Two tension springs pull our circuit breaker's contacts open, one on each side. Their upper ends need something to hang on at the front of the moulded case.

Measure from the centre of the M6 threaded insert in the case's front face. The spring ends in a round hook of 2 mm wire, 10 mm inside, that lies in the fore-and-aft plane. The hook's centre belongs 24 in front of the face and 11.7 above the insert. From there the spring runs down and forward, at 12° to 15° from vertical. It pulls with 63 N while the breaker is open and 129 N while it is closed, over 10,000 operations, and the hook must not slide off when the breaker slams open.

The case offers a flat seat that reaches 11 to each side of the insert and 11 below it. The insert's screw is driven from the front.

Quantity: 8,000 a year.

A hook 24 mm in front of a wall calls for a small angle: one leg on the case, the other reaching forward above the screw. It is blanked and folded from 3 mm S355 and zinc plated.

The forward leg ends in a bridge 5 mm wide, with a 6 mm eye behind it. The hook passes through the eye and over the bridge, so it cannot slide off sideways. The bridge's upper edges sit in the hook's 10 mm curve and fix its place.

The angle is 18 wide and its upright leg reaches 10 below the screw, which keeps it on the flat seat. The weakest section is beside the 6.6 screw hole, where 11.4 mm remain. With the breaker closed the moment there is 126 x 22.5 + 27 x 12 = 3,160 N mm, and 3,160/17.1 mm³ = 185 MPa, about half the yield strength. In 2 mm sheet it would exceed 400 MPa.

The inside bend radius is 3, equal to the sheet. The front corners are rounded to 6.

The part in build123d (millimetres):

```python
"""Spring anchor. An angle on the case's front; an opening spring hangs in its eye.

The centre of the insert in the case's face is at (0, 80, 265); y runs to the rear, z up."""

from math import asin, atan2, cos, degrees, dist, radians, sin
from build123d import *

def polar(radius, angle, centre=(0, 0)):
    return (centre[0] + radius * cos(radians(angle)), centre[1] + radius * sin(radians(angle)))


def heading(a, b):
    return degrees(atan2(b[1] - a[1], b[0] - a[0]))


def about(middle, width):
    return (middle - width / 2, middle + width / 2)


CLEAR = {3: 3.4, 4: 4.5, 5: 5.5, 6: 6.6, 8: 9, 10: 11}  # clearance holes
CASE_FRONT = 80
ANCHOR_T, ANCHOR_W, ANCHOR_Z, ANCHOR_SCREW_Z = 3, 18, (255, 281), 265
ANCHOR_BRIDGE, ANCHOR_EYE = about(56, 5), 6  # the spring's hook hangs on the bridge before the eye
CUT = Mode.SUBTRACT
AXES = {"x": (1, 0, 0), "y": (0, 1, 0), "z": (0, 0, 1)}


def plane(axis, at):
    """The sketch plane across an axis; its coordinates are (y, z), (x, z) or (x, y)."""
    return {"x": Plane.YZ.offset(at), "y": Plane.XZ.offset(-at), "z": Plane.XY.offset(at)}[axis]


def belt(*discs):
    """A sketch whose edge runs anticlockwise round discs (centre, radius): 0 is a corner, a negative radius a hollow."""
    following = discs[1:] + discs[:1]
    normals = [heading(a, b) - 90 + degrees(asin((ra - rb) / dist(a, b))) for (a, ra), (b, rb) in zip(discs, following)]
    with BuildSketch() as sketch:
        with BuildLine():
            for (a, ra), (b, rb), into, out in zip(discs, following, normals, normals[1:] + normals[:1]):
                Line(polar(ra, into, a), polar(rb, into, b))
                if rb:
                    wrap = (out - into) % 360 if rb > 0 else -((into - out) % 360)
                    ThreePointArc(polar(rb, into, b), polar(rb, into + wrap / 2, b), polar(rb, out, b))
        make_face()
    return sketch.sketch


def outline(*corners, radius=0):
    """A polygon of corners (u, v) or (u, v, radius)."""
    if sum(a[0] * b[1] - a[1] * b[0] for a, b in zip(corners, corners[1:] + corners[:1])) < 0:
        corners = corners[::-1]
    discs = []
    for before, corner, after in zip(corners[-1:] + corners, corners, corners[1:] + corners[:1]):
        turn = (heading(corner, after) - heading(before, corner) + 180) % 360 - 180
        r = (corner[2] if len(corner) > 2 else radius) * (1 if turn > 0 else -1)
        discs.append((polar(r / cos(radians(turn / 2)), heading(before, corner) + 90 + turn / 2, corner), r))
    return belt(*discs)


def strip(thickness, radius, *path):
    """The section of a bent sheet along its middle line, with this inside radius."""
    ways = [heading(a, b) for a, b in zip(path, path[1:])]
    left, right = [], []
    for point, into, out in zip(path, ways[:1] + ways, ways + ways[-1:]):
        turn = (out - into + 180) % 360 - 180
        for side, edge in ((1, left), (-1, right)):
            corner = polar(side * thickness / 2 / cos(radians(turn / 2)), into + 90 + turn / 2, point)
            edge.append((*corner, (radius if side * turn > 0 else radius + thickness) if turn else 0))
    return outline(*right, *left[::-1])


def circles(diameter, *centres):
    with BuildSketch() as sketch:
        with Locations(*(centres or [(0, 0)])):
            Circle(diameter / 2)
    return sketch.sketch


def pad(axis, start, end, sketch, draft=0, mode=Mode.ADD, blend=0):
    """Extrudes a sketch along an axis from start to end. On a moulding it narrows by the draft (widens, if that is negative), and the blend rounds its far end."""
    base, way = plane(axis, start), Vector(AXES[axis]) * (1 if end > start else -1)
    prisms = extrude(sketch.moved(base.location).faces(), amount=abs(end - start), dir=way, mode=Mode.PRIVATE if draft else mode)
    if draft:
        neutral, depth = Plane(base.origin, z_dir=way), Axis(base.origin, way)
        tapers = [prism.draft(prism.faces().filter_by(base, reverse=True), neutral, draft) for prism in prisms.solids()]
        add([taper.fillet(blend, taper.faces().sort_by(depth)[-1].edges()) if blend else taper for taper in tapers], mode=mode)


def pocket(axis, start, end, sketch, draft=0, blend=0):
    pad(axis, start, end, sketch, draft, CUT, blend)


t, (low, top) = ANCHOR_T, ANCHOR_Z
y, z = CASE_FRONT - t / 2, top - t / 2
with BuildPart() as anchor:
    pad("x", *about(0, ANCHOR_W), strip(t, t, (y, low), (y, z), (ANCHOR_BRIDGE[0], z)))
    fillet(anchor.edges().filter_by(Axis.Z).group_by(Axis.Y)[0], 6)
    pocket("y", *about(y, t), circles(CLEAR[6], (0, ANCHOR_SCREW_Z)))
    pocket("z", *about(z, t), circles(ANCHOR_EYE, (0, ANCHOR_BRIDGE[1] + ANCHOR_EYE / 2)))

result = anchor.part
```
